A brake caliper has to hang at the right height under a steel plate. This part fills the space between them.

- The plate is 20 thick, and its underside is the datum. It has two 9 mm through holes, straight above the caliper's threads.
- The caliper's top face lies 33 below. A shim of 1 to 5 mm, nominally 3, goes between caliper and part to centre the pads.
- The caliper is 72 wide along the braking direction, and has two M8 threads, 22 deep, 40 apart in that direction.
- Braking pulls with 2.1 kN along the 72 mm side, either way, 81 below the plate and 35 to one side of the line through the two threads.

Sixty a year, indoors.

Thirty-three less the nominal shim leaves 30 mm. That is a stock bar thickness, so I saw the block from 40 × 30 S235 flat bar and leave its faces as rolled. The shim takes up the bar's tolerance.

The cut length is 72, the caliper's full width, and it lies along the braking force. The force tips the block with 2.1 kN × 81 mm = 170 N m. From the block's edge to the far screw is 56 mm, so that screw sees about 3 kN, which suits M8.

The force also passes 35 mm beside the screws, and twists the block with 2.1 kN × 35 mm = 74 N m. Over the 40 mm between the screws that is 1.8 kN at each, and with half the pull, 1.05 kN, at right angles to it, each screw's clamping has to hold 2.1 kN by friction. An M8 of class 8.8 tightened to 25 N m clamps with about 17 kN, but the tipping takes 3 kN of that off one screw, and the 14 kN left hold just 2.1 kN at a friction of 0.15, with nothing to spare. So I take class 10.9, tightened to 36 N m. It clamps with about 24 kN, and the 21 kN left hold 3.1 kN. The screws need that full torque.

Two plain 9 mm holes, 40 apart, run right through. Long screws from above the plate pass the block and shim and end in the caliper, so one pair of screws holds the whole stack and the block needs no threads.

The part in CadQuery (millimetres):

```python
"""Caliper block. z = 0 is its lower face, on the shim; its top face, at z = 30, meets the plate's underside."""

import cadquery as cq

CLEAR = {4: 4.5, 5: 5.5, 6: 6.6, 8: 9, 10: 11, 12: 13.5, 14: 15.5, 16: 17.5}  # ISO 273
SLEW_FLANGE_T = 25
DISC_T = 6
SLEW_Z = 1891
SLEW_DISC_Z = 1831
CALIPER_W = 72
CALIPER_H = 96
CALIPER_HOLES = [(22, -20), (22, 20)]
BLOCK_L = 40
SHIM_T = 3  # between caliper and block; one of 1 to 5 mm is picked on assembly, to centre the pads on the disc
FOOT_SEAT = 1
FOOT_Z = SLEW_Z + SLEW_FLANGE_T - FOOT_SEAT
CALIPER_SEAT = CALIPER_H / 2 + SHIM_T
BLOCK_H = FOOT_Z - SLEW_DISC_Z - DISC_T / 2 - CALIPER_SEAT

block = (
    cq.Workplane("XY")
    .box(BLOCK_L, CALIPER_W, BLOCK_H, centered=(True, True, False))
    .faces(">Z")
    .workplane(origin=(0, 0, BLOCK_H))
    .pushPoints([(0, y) for _, y in CALIPER_HOLES])
    .hole(CLEAR[8])
)

result = block
```
